- Cushions a spray tank where its shoulder rests on a drone's frame beam, and keeps the tank's side off the metal.
- Beam: anodised aluminium box, 30 mm wide and 50 mm high. Datum: its top inner edge.
- Tank: shoulder 4 mm above the beam, flat from the datum to 22 mm outside it; side wall 7 mm from the beam's inner face. The corner between them is filled by a 45° bevel of 4 mm.
- The tank is lowered in from above and lifted out for cleaning; the seat must stay behind.
- Weight: 340 N of full tank on two seats, up to 1.9 times that in flight.
- 1,000 a year. Sun, water and farm chemicals.

One constant section does both jobs, so this is an extruded EPDM angle cut to 160 mm. EPDM stands sun, water and most spray liquids. It is glued to the beam and stays there when the tank comes out.

Both legs are 30 mm long and 4 mm thick. The top leg fills the 4 mm under the shoulder; the other hangs down the beam's inner face and leaves 3 mm beside the tank, enough to lower it without rubbing.

The outer corner is cut off at 45° over 4 mm, to match the tank's bevel; a square corner would prop the tank up there. That leaves 26 mm of flat, of which 22 mm bear the shoulder. Pressure is 340 × 1.9 / (2 × 22 × 160) = 0.09 MPa, low for rubber.

The part in build123d (millimetres):

```python
"""Tank seat. A rubber angle over the beam's inner top edge, which lies at x = y = SEAT_T.
x points outward across the beam, y down."""

from build123d import *

BEAM_W = 30
SEAT_T = 4
SEAT_L = 160


def outline(*corners):
    """A flat face through (x, y) or (x, y, radius) corners."""
    with BuildSketch() as sketch:
        with BuildLine():
            Polyline(*[c[:2] for c in corners], close=True)
        make_face()
        for x, y, radius in (c for c in corners if len(c) == 3):
            fillet(sketch.vertices().sort_by_distance((x, y, 0))[0], radius)
    return sketch.sketch


with BuildPart() as seat:
    with BuildSketch():
        add(outline((0, SEAT_T), (SEAT_T, 0), (BEAM_W, 0), (BEAM_W, SEAT_T), (SEAT_T, SEAT_T), (SEAT_T, BEAM_W), (0, BEAM_W)))
    extrude(amount=SEAT_L / 2, both=True)

result = seat.part
```
